This part closes the top of a prosthetic knee's frame in front of the moving head, over the electronics. A technician must be able to take it off and refit it without harm.

Origin on the knee axis at mid-width, x forward:

- The frame's rim passes 21 mm above the axis and falls 5° toward the front. It is about 72 mm wide; its front wall's inner face is at x = 41.9.
- Inside, the two cheeks have flat faces 25.5 mm from the middle, each with a 6 mm hole at x = 20, level with the axis. The holes can be reached from outside once the side caps are off. The battery's live leads pass through the right one, below its centre.
- Near the holes, parts turning with the head reach 22 mm to each side.
- The head and the tilting adapter above need everything free up to x = 20 and 20 mm to each side.

Drips from above, light knocks. Yearly need: 1,500.

The free space for head and adapter makes the cover a horseshoe: its notch ends at x = 20.5 and is 42 mm wide. The roof is 1.4 mm of PC-ABS, domed 4.6 mm above the rim.

Screws would need bosses in a crowded frame, so I use the two holes already in the cheeks. A leg on each side, 2.2 mm thick, runs down the 3.5 mm between cheek and turning parts, and its barb snaps into the hole. The barb overlaps the cheek by 0.8 mm. Over about 17 mm of free leg that strains the plastic by 1.5 x 2.2 x 0.8 / 17² = 0.9%, which it can take repeatedly. A blunt plastic pin of 2 mm, pushed in from outside along the top of the hole, releases it. The leg ends 0.6 mm above the hole's centre, so the battery's leads pass below leg and pin. A pointed or metal pin could pierce them and short the cell, and they must lie low in the hole before the cover is refitted.

A small tongue behind the front wall locates the front edge. The part is injection moulded; the barbs are undercuts, so the mould has two side slides.

The part in CadQuery (millimetres):

```python
"""Top cover. The origin is in the plane of the frame's rim, 21 mm above the knee axis; x runs forward along the rim, 5 degrees downward."""

import math
import cadquery as cq

MOUTH_X = 41.9
TOP_Z = 21
TOP_SLOPE = 5
CHEEK_PAD_Y = 25.5
CAP_TAIL = 20
TOP_COVER_ROWS = [(0, 8, 44.6, 35, 6, 2.6, 15), (2, 9.5, 42.8, 33.8, 6, 2.6, 16), (3.6, 13, 38.5, 30.5, 5, 2.6, 19), (4.6, 17, 31, 22.5, 4, 2.4, 22)]
TOP_COVER_ROOM = [(-0.5, 10.2, 42.8, 33.2, 6, 2.6, 16), (1.2, 11.6, 41.2, 32, 6, 2.6, 17), (2.4, 14, 37.5, 29.5, 5, 2.6, 19), (3.2, 17.2, 31, 22.2, 4, 2.4, 22)]
TOP_NOTCH_X = 20.5  # the notch's front edge clears the adapter, tilted fully forward on the straight knee
HOOK_Y, HOOK_LEG, HOOK_BARB, HOOK_Z = CHEEK_PAD_Y - 0.2, (5.4, 2.2), (3, 1), (0.6, 2.4)  # HOOK_Z: from the lead hole's centre
HEAD_W = 38


def sin(degrees):
    return math.sin(math.radians(degrees))


def cos(degrees):
    return math.cos(math.radians(degrees))


SIDES = (1, -1)
TOP = cq.Location((0, 0, TOP_Z), (0, 1, 0), TOP_SLOPE)
HOOK_AT = cq.Vector((TOP.inverse * cq.Location((CAP_TAIL, 0, 0))).toTuple()[0])


def running(steps):
    """The running total of the steps, from 0."""
    totals = [0]
    for step in steps:
        totals.append(totals[-1] + step)
    return totals


def rank(keys, key):
    """How many of the rising keys are not above key."""
    return sum(k <= key for k in keys)


def section(z, x0, x1, half, n0, n1, mid):
    """The outline at z, from x0 to x1 and widest at mid. Fullness 2 is an ellipse, 6 nearly square."""
    edges = []
    for reach, power in ((x1 - mid, n1), (x0 - mid, n0)):
        fine = [cq.Vector(mid + reach * (sin(t / 2) ** (2 / power) if 0 < t < 360 else 0), half * math.copysign(abs(cos(t / 2)) ** (2 / power), 180 - t), z) for t in range(361)]
        run = running((b - a).Length for a, b in zip(fine, fine[1:]))
        points = [fine[0], *(between(run, fine, run[-1] * k / 14) for k in range(1, 14)), fine[-1]]
        ways = [cq.Vector(math.copysign(run[-1] / 14, way * reach), 0, 0) for way in SIDES]
        edges.append(cq.Edge.makeSpline(points, tangents=ways, parameters=list(range(15)), scale=False))
    return cq.Wire.assembleEdges(edges)


def between(keys, values, key):
    k = min(max(rank(keys, key), 1), len(keys) - 1)
    return values[k - 1] + (values[k] - values[k - 1]) * ((key - keys[k - 1]) / (keys[k] - keys[k - 1]))


def even(rows, count):
    """Rows at even steps, on curves that pass through the given ones without overshoot."""
    steps = [math.hypot(b[0] - a[0], max(abs(v - u) for u, v in zip(a[1:4], b[1:4]))) for a, b in zip(rows, rows[1:])]
    rates = [[(v - u) / h for u, v in zip(a, b)] for a, b, h in zip(rows, rows[1:], steps)]
    slopes = [rates[0], *([2 * p * q / (p + q) if p * q > 0 else 0 for p, q in zip(a, b)] for a, b in zip(rates, rates[1:])), rates[-1]]
    run, out = running(steps), []
    for i in range(count):
        s = i * run[-1] / (count - 1)
        k = min(rank(run, s), len(steps)) - 1
        t, h = (s - run[k]) / steps[k], steps[k]
        out.append([(1 + 2 * t) * (1 - t) ** 2 * a + t * (1 - t) ** 2 * h * p + t * t * (3 - 2 * t) * b + t * t * (t - 1) * h * q
                    for a, b, p, q in zip(rows[k], rows[k + 1], slopes[k], slopes[k + 1])])
    return out


def body(rows, count):
    """A smooth solid through the rows."""
    return cq.Workplane(obj=cq.Solid.makeLoft([section(*row) for row in even(rows, count)]))


def top_cover_form(hollow=False):
    return body(TOP_COVER_ROOM if hollow else TOP_COVER_ROWS, 8)


def top_cover_notch():
    return (
        cq.Workplane("XY", origin=(0, 0, -2))
        .box(2 * TOP_NOTCH_X, HEAD_W + 4, 10, centered=(True, True, False))
        .edges("|Z")
        .fillet(3)
    )


def top_cover_hook():
    """A leg whose barb snaps into the frame's lead hole, and is pushed back through it"""
    (width, thick), (barb, proud), (tip, catch) = HOOK_LEG, HOOK_BARB, (HOOK_AT.z + z for z in HOOK_Z)
    root, skirt = TOP_COVER_ROOM[-1][0] + 0.3, TOP_COVER_ROOM[0][3] + 0.2
    leg = (
        cq.Workplane("XY", origin=(0, 0, root))
        .center(HOOK_AT.x - 0.3, HOOK_Y - thick / 2 + 0.1)
        .rect(width, thick)
        .extrude(tip - root, taper=0.6)
    )
    side = cq.Workplane("YZ", origin=(HOOK_AT.x, 0, 0))
    catcher = (
        side.polyline([(HOOK_Y - 0.5, tip), (HOOK_Y, tip), (HOOK_Y + proud, catch - 0.3), (HOOK_Y + proud, catch), (HOOK_Y - 0.5, catch)])
        .close()
        .extrude(barb / 2, both=True)
    )
    rib = (
        side.polyline([(HOOK_Y - 0.5, 0), (skirt, 0), (skirt - 1, 2), (skirt - 4, root - 0.5), (HOOK_Y - 0.5, root)])
        .close()
        .extrude(barb / 2, both=True)
    )
    return leg.union(catcher).union(rib)


hook = top_cover_hook()
locator = (
    cq.Workplane("XZ")
    .polyline([(MOUTH_X - 1.2, -1.5), (MOUTH_X, -1.5), (MOUTH_X + 0.1, 0), (MOUTH_X + 1, 0), (MOUTH_X - 1.3, 2)])
    .close()
    .extrude(3, both=True)
)  # locates the front

result = (
    top_cover_form()
    .cut(top_cover_form(hollow=True))
    .cut(top_cover_notch())
    .union(hook)
    .union(hook.mirror("XZ"))
    .union(locator)
)
```
